We need the iron part of the rotor for a 180 W, four-pole induction motor on 60 Hz, 30,000 a year. It carries the alternating field and passes torque to the shaft, at worst 5 N m.

Take the middle of the stator as datum:
- Stator: laminated, 58 mm bore, 56 mm long, 24 slots. The running gap is to be 0.3 mm all round.
- Shaft: seat 20.02 mm in diameter with a raised knurl, pressed in from the drive end until its 23 mm collar meets the core 28 mm from the datum.
- Cage: light metal, cast under pressure through the core before the shaft goes in. Its end rings cover 25 to 56.8 mm diameter. The bars need about 800 mm² of section in total to hold the slip near 6%.

Torque should be smooth at starting, and the rotor runs at up to 1,800 rpm in either direction.

An alternating field heats solid iron, so the core is a stack of 0.5 mm M400-50A sheets, stamped and interlocked. The slugs from the stator's 58 mm bore serve as blanks and cost no extra strip.

After the cage is cast and the shaft pressed in, the outside is ground to 57.4 mm between the shaft's centres. That gives the 0.3 mm gap and removes the stacking error.

There are 22 slots of about 36.5 mm², together 803 mm². They widen from 1.4 mm at radius 16 to 4.3 mm at radius 26, which leaves teeth of nearly constant width, about 3.1 mm. With 22 slots against 24, the teeth never all line up with the stator's. The slots also turn by 15° over the length, one stator slot pitch, to even out the torque.

A bridge closes each slot so that the cast metal cannot escape. It is 0.55 mm thick after grinding. The bore is 20 mm, for the press fit on the knurl.

CAD program (CadQuery, mm):

```python
"""Rotor core."""

import cadquery as cq

CORE_L = 56
STATOR_ID = 58
AIR_GAP = 0.3
BARS, SKEW, BAR_IN, BAR_OUT, BAR_NARROW, BAR_WIDE = 22, 15, 16, 26, 1.4, 4.3
ROTOR_D = STATOR_ID - 2 * AIR_GAP
ROTOR_ID = 20


def skewed_bars():
    bar = (
        cq.Workplane("XY", origin=(0, 0, -CORE_L / 2))
        .moveTo(BAR_IN, -BAR_NARROW / 2)
        .lineTo(BAR_OUT, -BAR_WIDE / 2)
        .threePointArc((BAR_OUT + BAR_WIDE / 2, 0), (BAR_OUT, BAR_WIDE / 2))
        .lineTo(BAR_IN, BAR_NARROW / 2)
        .threePointArc((BAR_IN - BAR_NARROW / 2, 0), (BAR_IN, -BAR_NARROW / 2))
        .close()
        .twistExtrude(CORE_L, SKEW)
        .val()
    )
    return cq.Workplane("XY").polarArray(0, 0, 360, BARS).eachpoint(lambda loc: bar.moved(loc))


diameter = ROTOR_D

core = (
    cq.Workplane("XY", origin=(0, 0, -CORE_L / 2))
    .circle(diameter / 2)
    .circle(ROTOR_ID / 2)
    .extrude(CORE_L)
    .cut(skewed_bars())
)

result = core
```
